Please design the bottom plate that joins the two axles of a small robot chassis. It rides 50 mm above indoor floors, and nothing may stand out below it.

All positions are from its centre. Everything above is held by M3 screws from below:

- axle beams, 28 mm wide, across y = ±140: (±47.5, ±140) and (±18, ±140)
- impact risers: (±18, ±160)
- standoffs: (±30, ±60) and (±35, ±35)
- side struts: (±53, ±12)

When the robot hits a wall, one riser screw can pull upwards with 2 kN.

A key must reach the steering screws above the plate at (±24, ±90) and (±18.5, ±119.5). Steered tyres swing past the sides, so stay within 60 mm of the centreline, or 66 mm where |y| is under 30. Quantity: 150 a year.

A flat plate does this job, so it is cut from 7075-T6 sheet on a router. The 24 screw holes are drilled and countersunk in a jig, the edges are broken on the router, and the plate is anodised black.

It is 3 mm thick. An M3 countersink takes 1.7 mm of that, so the heads lie flush and 1.3 mm remains under the cone. The 2 kN pull acts 6 mm beyond the beam's edge. Spreading at 45° from the 6.7 mm head, it reaches only 6.7 + 2 × 6 = 18.7 mm of the plate's width there, and gives 2000 × 6/(18.7 × 3²/6) = 428 MPa. The usual 6061-T6 yields at about 276, so such a knock would leave it bent. That is why the plate is 7075-T6, which yields at about 500 MPa: the stress stays 14% below that. Its outline is cut on the router, because a laser can leave fine cracks in this alloy's edges.

The plate is 332 mm long and 108 mm wide, which keeps it clear of the tyres. It widens to 124 mm at the middle only, because the strut screws at x = 53 would otherwise break through the edge.

Two windows, 84 × 52 mm at y = ±98, open the way to the steering screws. They stop 2 mm short of the axle beams, so the beams keep their full seat, and they leave a 12 mm rail on each side.

CAD program (CadQuery, mm):

```python
"""Lower plate."""

import cadquery as cq

AXLE_Y = 140
CLEAR = {2.5: 2.9, 3: 3.4}
SINK = 2.24 * 3  # ISO 10642 M3


def four(x, y):
    return [(sx * x, sy * y) for sy in (-1, 1) for sx in (1, -1)]


def pair(x, y):
    return [(x, y), (-x, y)]


def both_sides(half):
    """An outline from its right half."""
    return half + [(-x, y) for x, y in reversed(half)]


def both_ends(quarter):
    """The right half of an outline from its upper quarter."""
    return [(x, -y) for x, y in reversed(quarter)] + quarter


POST_X = 47.5
STRUT_FOOT_X = 53
STRUT_HOLE_Y = 12
STRUT_FOOT_SCREWS = four(STRUT_FOOT_X, STRUT_HOLE_Y)
PLATE_T = 3  # in 7075-T6: a riser screw's 2 kN would bend 6061-T6
PLATE_QUARTER = [(62, 22), (54, 30), (54, 150), (38, 166)]
PLATE_WINDOW, PLATE_WINDOW_Y, PLATE_R = (84, 52), 98, 4  # the steering rods are reached through these
RISER_X = 18
RISER_FOOT_Y = 160
TRAY_LEGS = pair(30, 60)
POWER_LEGS = four(35, 35)
PLATE_LEGS, BEAM_SCREWS = four(*TRAY_LEGS[0]), four(POST_X, AXLE_Y) + four(RISER_X, AXLE_Y)
PLATE_SCREWS = PLATE_LEGS + POWER_LEGS + four(RISER_X, RISER_FOOT_Y)

windows = (
    cq.Workplane("XY")
    .pushPoints([(0, PLATE_WINDOW_Y), (0, -PLATE_WINDOW_Y)])
    .rect(*PLATE_WINDOW)
    .extrude(PLATE_T)
    .edges("|Z")
    .fillet(2 * PLATE_R)
)

plate = (
    cq.Workplane("XY")
    .polyline(both_sides(both_ends(PLATE_QUARTER)))
    .close()
    .extrude(PLATE_T)
    .edges("|Z")
    .fillet(PLATE_R)
    .cut(windows)
    .faces("<Z")
    .workplane(origin=(0, 0, 0))
    .pushPoints(PLATE_SCREWS + STRUT_FOOT_SCREWS + BEAM_SCREWS)
    .cskHole(CLEAR[3], SINK, 90)
)

result = plate
```
